- Joins a pusher propeller to the shaft of a drone's motor.
- Datum: the rear face of the motor's bell; distances run aft.
- Shaft: 5 mm across, ends at 13 mm, with a flat 2 mm from its axis.
- The propeller's parts have 8 mm bores. They seat at 10 mm, fill the length to 23.6 mm, and are clamped by an M8 lock nut 9.2 mm high.
- The foremost of them, the backplate, has a rim 46 mm across that reaches forward to 5 mm, round the collar.
- The bell turns freely inside the tail tube, which ends level with it, so no hand or tool can grip it.
- A spinner sits on the adapter's end at 33 mm, on an M3 screw.
- Loads: 1.2 N m peak, 8,000 rpm, about 40 N of thrust toward the motor, and 5 kN of clamping from the nut.
- The adapter must come off the shaft with hand tools. Rain, -30 to 40 °C.
- Required: 200 a year.

At 8,000 rpm the bore, seat and stem must run true to each other, so the piece is turned. The nut's clamping decides the material. Where the M3 hole runs inside the M8 thread, about 30 mm² is left, and 5 kN gives some 170 MPa. 7075-T6 yields near 500 MPa, which leaves room for an overtightened nut.

The collar is 18 mm across and runs from 1 to 10 mm, clear of the motor's bell. Its rear face is the propeller's seat. With friction of 0.15 on a mean radius of 6.5 mm, 1.2 N m needs 1.2 kN of clamping, a quarter of what the nut gives.

The shaft's hole is 5.02 mm and ends 1 mm beyond the shaft, so the shaft never bottoms. An M4 set screw through the collar, at 5.5 mm, bears on the flat. It holds torque and thrust. The backplate's rim stands in the key's way, so the propeller comes off first; then one key frees the adapter.

The collar has two milled flats, 14 mm across and parallel to the set screw, from 1 to 4.5 mm. A spanner 3 mm thick goes in through the 5 mm between the bell and the rim, and holds the adapter while the nut is turned. On a round collar nothing would: the nylon of a new M8 lock nut can drag the stem and the free shaft round with up to 6 N m, so the nut couldn't be surely tightened or taken off with hand tools.

The 9.2 mm nut is too high for the stem. It ends at 32.8 mm, but the full thread ends at 32.2 mm, where the 0.8 mm chamfer begins, so the nylon doesn't grip over its whole height. The spinner's seat at 33 mm leaves no room for a longer stem. So the propeller's designer is asked for the lower M8 lock nut, DIN 985, 8 mm high. It ends at 31.6 mm, 0.6 mm short of the full thread's end.

The part in CadQuery (millimetres):

```python
"""Propeller adapter. Its set screw bears on the flat of the motor's shaft."""

import math
import cadquery as cq

SHAFT_D = 5
SHAFT_END = 13
ADAPTER_Z = (1, 10, 33)
ADAPTER_D = 18
PROP_BORE = 8
SET_SCREW_Z = 5.5
FLATS_W = 14  # across the collar's two flats: a thin spanner holds them while the nut is turned
FLATS_END = 4.5  # ahead of the backplate's rim
PITCH = {2: 0.4, 2.5: 0.45, 3: 0.5, 4: 0.7, 5: 0.8, 6: 1, 8: 1.25}  # ISO metric coarse


def tan(degrees):
    return math.tan(math.radians(degrees))


def turned(*corners):
    """A round feature about z, from its (radius, z) corners."""
    return cq.Workplane("XZ").polyline(corners).close().revolve(360, (0, 0, 0), (0, 1, 0))


def blind_hole(d, deep):
    """A drilled hole down from z = 0, with the drill's point."""
    return turned((0, 0.5), (d / 2, 0.5), (d / 2, -deep), (0, -deep - d / 2 / tan(70)))


def tapped_hole(d, deep):
    """A blind thread down from z = 0, over a tap hole that is three pitches deeper."""
    thread = cq.Workplane("XY", origin=(0, 0, 0.5)).circle(d / 2).extrude(-deep - 0.5)
    return thread.union(blind_hole(d - PITCH[d], deep + 3 * PITCH[d]))


front, shoulder, end = ADAPTER_Z
r, collar = PROP_BORE / 2, ADAPTER_D / 2

shaft_hole = (
    blind_hole(SHAFT_D + 0.02, SHAFT_END - front + 1)
    .rotate((0, 0, 0), (1, 0, 0), 180)
    .translate((0, 0, front))
)
set_screw = cq.Workplane("YZ", origin=(0, 0, SET_SCREW_Z)).circle(4 / 2).extrude(collar)
flats = (
    cq.Workplane("XY")
    .pushPoints([(0, side * (FLATS_W + collar) / 2) for side in (1, -1)])
    .rect(ADAPTER_D, collar)
    .extrude(FLATS_END)
)

adapter = (
    turned((0, front), (collar - 0.4, front), (collar, front + 0.4), (collar, shoulder), (r, shoulder), (r, end - 0.8), (r - 0.8, end), (0, end))
    .cut(shaft_hole)
    .cut(tapped_hole(3, 7).translate((0, 0, end)))
    .cut(set_screw)
    .cut(flats)
)

result = adapter
```
